This part forms the floor and both ends of the body of a small four-wheeled inspection rover, which straddles rubble 80 mm high; two are needed a year. Measured from the ground under the rover's centre, with x to the rear, 3 mm side walls with outer faces 292 mm apart close its sides up to 246 mm, and 42 mm wheel motors cross it at x ±174, 150 up, on 300 mm wheels. A 2.5 kg battery leaves downward in a holder 209 × 111 mm, long side along x, centred at x 55, on a tray with six M4 screws at x -40, 55 and 150, y ±65. M3 screws hold a circuit board at x -203 and -145, y 0 and ±88; four drivers centred at x ±55, y ±118, on pairs 56 apart along x; and a sensor at x -84, y 0, on a pair 22 apart. An 8 mm charging socket sits in the front wall at y 128, 205 up.

The floor has to clear rubble, carry the battery and let it out downward. One blank of 2 mm 5052, laser-cut and folded four times, makes floor, ramps and end walls without a seam; this alloy bends without cracking and welds well to the side walls.

The underside is at 101 mm, which leaves 21 mm over the rubble for the battery's tray and screw heads. Inside, 26 mm remain under the wheel motors. The ends rise at 45° over 64 mm, so that rubble lifts the rover instead of stopping it. At 614 mm long, the tub ends 17 mm short of the tyres at each end, and the wheels touch a wall first.

The hatch is 216 × 116 mm and passes the holder with a few millimetres to spare. Six 5.4 mm holes round it take clinch nuts, because 2 mm of sheet is too thin for a good M4 thread. The other holes in the floor are plain clearance holes for screws from below.

The model, in build123d:

```python
"""Tub."""

from math import radians, sin, tan
from build123d import *

CLEAR = {3: 3.4, 4: 4.5, 5: 5.5, 10: 10.5}
CLINCH = {4: (5.4, 7.9), 5: (6.4, 8.7)}  # self-clinching nuts: hole and body
BOX_L = 614
BOX_W = 292
BOX_TOP = 246
TUB_T = 2
BOX_FLOOR, BOX_RAMP = 101, 64  # floor height and 45 degree ramps
FLOOR = BOX_FLOOR + TUB_T
HATCH = (116, 216)
TRAY_LAP = 14
TRAY_PITCH = 95
BATTERY_X = 55
BOARD_X = -174
BOARD_PITCH = (58, 88)
DRIVER = (76, 40, 25, 56)
IMU = (30, 24, 20, 22)
WHEEL_DRIVERS = [(x, y) for y in (-118, 118) for x in (-55, 55)]
IMU_AT = (-84, 0)
JACK_Y = 128
JACK_Z = 205
JACK_D = 8
X = Vector(1, 0, 0)
Z = Vector(0, 0, 1)
BELOW = (Align.CENTER, Align.CENTER, Align.MAX)
FLIP = Rot(180, 0, 0)


def facing(point, way):
    """A place whose z points out of a face."""
    return Plane(origin=point, z_dir=way).location


def top(points, z):
    return [Pos(x, y, z) for x, y in points]


def under(points, z):
    return [Pos(x, y, z) * FLIP for x, y in points]


def lifted(places, height):
    return [place * Pos(0, 0, height) for place in places]


def outline(*points):
    """A flat face through corners (x, y), or (x, y, radius) where they are rounded."""
    spots, edges, runs = [Vector(*p[:2]) for p in points], [], []
    for k, p in enumerate(points):
        here = spots[k]
        back, on = (spots[k - 1] - here).normalized(), (spots[(k + 1) % len(spots)] - here).normalized()
        half, r = radians(back.get_angle(on)) / 2, p[2] if len(p) > 2 else 0
        runs.append((here + back * r / tan(half), here + on * r / tan(half)))
        if r:
            edges.append(Edge.make_three_point_arc(runs[k][0], here + (back + on).normalized() * (r / sin(half) - r), runs[k][1]))
    edges += [Edge.make_line(runs[k - 1][1], runs[k][0]) for k in range(len(runs))]
    return Face(Wire(edges))


def folded(points, t):
    """The section of a sheet that lies to the left of a line, bent at a radius of one thickness."""
    spots = [Vector(*p) for p in points]
    left = [Z.cross(b - a).normalized() for a, b in zip(spots, spots[1:])]
    near, far = [], []
    for k, spot in enumerate(spots):
        a, b = left[max(k - 1, 0)], left[min(k, len(left) - 1)]
        turn, other = a.cross(b).Z, spot + (a + b) * t / (1 + a.dot(b))
        radii = (0, 0) if abs(turn) < 1e-9 else (2 * t, t) if turn > 0 else (t, 2 * t)
        near.append((spot.X, spot.Y, radii[0]))
        far.append((other.X, other.Y, radii[1]))
    return outline(*near, *far[::-1])


def plate(face, thickness, plane=Plane.XY, both=False, mode=Mode.ADD):
    extrude(plane * face, amount=thickness, dir=plane.z_dir, both=both, mode=mode)


def drill(places, d, depth):
    with Locations(*lifted(places, 0.01)):
        Cylinder(d / 2, depth + 0.02, align=BELOW, mode=Mode.SUBTRACT)


TRAY = Pos(BATTERY_X, 0, BOX_FLOOR) * Rot(0, 0, 90)  # on its upper face
TRAY_SCREWS = [(side * (HATCH[0] + TRAY_LAP) / 2, k * TRAY_PITCH) for side in (-1, 1) for k in (-1, 0, 1)]
BOARD_SCREWS = [(i * BOARD_PITCH[0] / 2, j * BOARD_PITCH[1]) for i in (-1, 1) for j in (-1, 0, 1)]
FLOOR_UNITS = [(Pos(x, y, FLOOR) * Rot(0, 0, 180 * (y > 0)), DRIVER) for x, y in WHEEL_DRIVERS] + [(Pos(*IMU_AT, FLOOR), IMU)]
JACK_AT = facing((-BOX_L / 2, JACK_Y, JACK_Z), -X)


def unit_feet(unit):
    return under([(-unit[3] / 2, 0), (unit[3] / 2, 0)], 0)


def unit_screws(units, through):
    return [place * foot for place, unit in units for foot in lifted(unit_feet(unit), through)]


half = [(BOX_L / 2 - BOX_RAMP, BOX_FLOOR), (BOX_L / 2, BOX_FLOOR + BOX_RAMP), (BOX_L / 2, BOX_TOP)]
with BuildPart() as tub:
    plate(folded([(-x, z) for x, z in half[::-1]] + half, TUB_T), BOX_W / 2, Plane.XZ, both=True)
    drill(unit_screws(FLOOR_UNITS, TUB_T), CLEAR[3], TUB_T)
    drill(top([(BOARD_X + x, y) for x, y in BOARD_SCREWS], FLOOR), CLEAR[3], TUB_T)
    drill([TRAY * place for place in top(TRAY_SCREWS, TUB_T)], CLINCH[4][0], TUB_T)
    with BuildSketch(Plane(TRAY)):
        RectangleRounded(*HATCH, 4)
    extrude(amount=TUB_T, mode=Mode.SUBTRACT)
    drill([JACK_AT], JACK_D + 0.3, TUB_T)

result = tub.part
```
